A power box on a spraying drone has a tray and a hood-shaped lid whose two long skirts hang outside the tray's walls. Spray must not creep up between them.

- Tray wall: straight, 337 mm long, nearly upright.
- The skirt overlaps the wall's top 6 mm, with a gap of 1.4 mm.
- The skirt is of glass-filled nylon, 59 mm deep and held only along its top. It thins from 2.5 mm there to 1.3 mm at its edge.
- The lid comes down from above and slides past the seal. It is opened for service, and the seal must stay on the tray.
- The lid has only two screws, so the seal must push lightly.
- Hose-down, pesticide, outdoor temperatures.
- Two long sides per box: 40,000 pieces a year.

A soft strip is enough here, since the skirt already sheds most of the water. I cut it from closed-cell sponge, which does not soak up spray, 2 mm thick. In the 1.4 mm gap a rigid skirt would squeeze it by 0.6 mm, or 30%, which takes some 80 N along the strip. This skirt is far too limp for that: with the lid's roof it gives way by 1 mm for about 11 N. So it springs out by some 0.5 mm, and the strip is squeezed by less than 0.1 mm, with about 6 N. That light touch stops creeping spray, and the limp skirt follows long, shallow waves in the moulded walls. But the skirt bridges short hollows, and there the strip can fill only the 0.05 mm or so by which it is squeezed; a deeper one lets spray creep past. And where the walls warp until the gap is over 2 mm, the strip no longer touches. So the moulded tray and lid must keep the gap below 2 mm all along, and have no short hollows deeper than 0.05 mm where they overlap.

The strip is 6 mm wide, to fill the overlap without standing below the skirt's edge. It is 335.2 mm long, which leaves 1 mm free at each end of the wall. The corners have a 1 mm radius, so that they do not lift as the skirt slides past.

Adhesive on the back holds it to the tray when the lid comes off. A steel-rule die cuts it from sheet in one stroke.

CAD program (CadQuery, mm):

```python
"""Box lap seal."""

import cadquery as cq

FRAME_Y = 200  # half the width of the drone's frame, which the box lies across
SIDE_W = 30
SIDE_IN = FRAME_Y - SIDE_W
LID_LAP = 6
BOX_SEAL_T = 2
BOX_SEAL_GAP = 1.4
BOX_L = 2 * (SIDE_IN - BOX_SEAL_GAP)
LAP_SEAL = ((BOX_L - 2, LID_LAP), None, 1, BOX_SEAL_T)


def make_flat_seal(outside, window, radius, thickness):
    seal = cq.Workplane("XY").rect(*outside).extrude(thickness).edges("|Z").fillet(radius)
    if window:
        seal = seal.cut(
            cq.Workplane("XY").rect(*window).extrude(thickness).edges("|Z").fillet(radius)
        )
    return seal


result = make_flat_seal(*LAP_SEAL)
```
